- Keeps a ball bearing, 25 x 37 x 7, in its seat in an aluminium motor housing, against thrust from a gear in both directions: up to 140 N.
- Datum: the housing's face round the seat. The bearing's outer ring stands 0.15 mm proud of it, less up to 0.12 mm for the bearing's width tolerance, and give or take 0.1 mm for the seat's depth, 6.85 mm to ISO 2768-f.
- The outer ring's flat face runs from 33 to 37 mm diameter; nothing may touch further in.
- A hub of 28 mm diameter turns through the middle.
- The housing's face is free out to 54 mm diameter, where other screw heads begin, and can be drilled and tapped.
- 4 mm over the bearing, and only 3.5 mm beyond 49 mm diameter, gear parts turn; everything must fit below them.
- Greasy, up to 3,000 rpm nearby. Loose bits would wreck the gear.
- 8,000 a year.

A flat ring is all this needs, so it is laser-cut from 1 mm stainless sheet and tumbled, which takes off burrs that could end up in the gear.

The hole is 34.4 mm, so the ring laps 1.3 mm onto the bearing's outer ring, stays off the seals and clears the turning hub by more than 3 mm.

Three M2 screws with thread lock hold it, on a 42 mm circle just outside the bearing. The short lever keeps the thin ring stiff. At 140 N each screw's direct share is under 50 N; leverage may double it. The outside is 47.4 mm, well inside the neighbouring screw heads.

Because the bearing stands proud, the ring presses on it before it meets the housing, and flexes slightly. In a seat of exactly 6.85 mm, even a bearing 0.12 mm under width is still clamped by 0.03 mm. In a seat 0.1 mm too deep it would lie 0.07 mm below the face and be loose, so the housing's drawing must first hold the depth to 6.85 mm, +0/-0.03. Sheet and screw heads together are 3 mm high, which leaves 1 mm to the turning parts. A snap ring would need a groove and leave the bearing some play.

The model, in FreeCAD:

```python
"""Large bearing retainer. Clamps the lower bearing's outer ring, which takes the wave generator's thrust both ways.

z = 0 is the face under the screw heads; the face at z = 1 lies on the bearing, which stands 0.15 proud of the housing's face.
"""

import FreeCAD as App
import Part
from FreeCAD import Vector

CLEARANCE = {2: 2.4, 2.5: 2.9, 3: 3.4, 4: 4.5, 6: 6.6, 8: 9}
lower_bearing = (25, 37, 7)
RETAINER_T = 1
BEARING_LIP = 1.3
retainer_bolt_r = lower_bearing[1] / 2 + 2.5

retainer = Part.makeCylinder(retainer_bolt_r + 2.7, RETAINER_T)
retainer = retainer.cut(Part.makeCylinder(lower_bearing[1] / 2 - BEARING_LIP, RETAINER_T))
for i in range(3):
    hole = Part.makeCylinder(CLEARANCE[2] / 2, RETAINER_T, Vector(retainer_bolt_r, 0, 0))
    hole.rotate(Vector(0, 0, 0), Vector(0, 0, 1), i * 120)
    retainer = retainer.cut(hole)

result = retainer
Part.show(result)
```
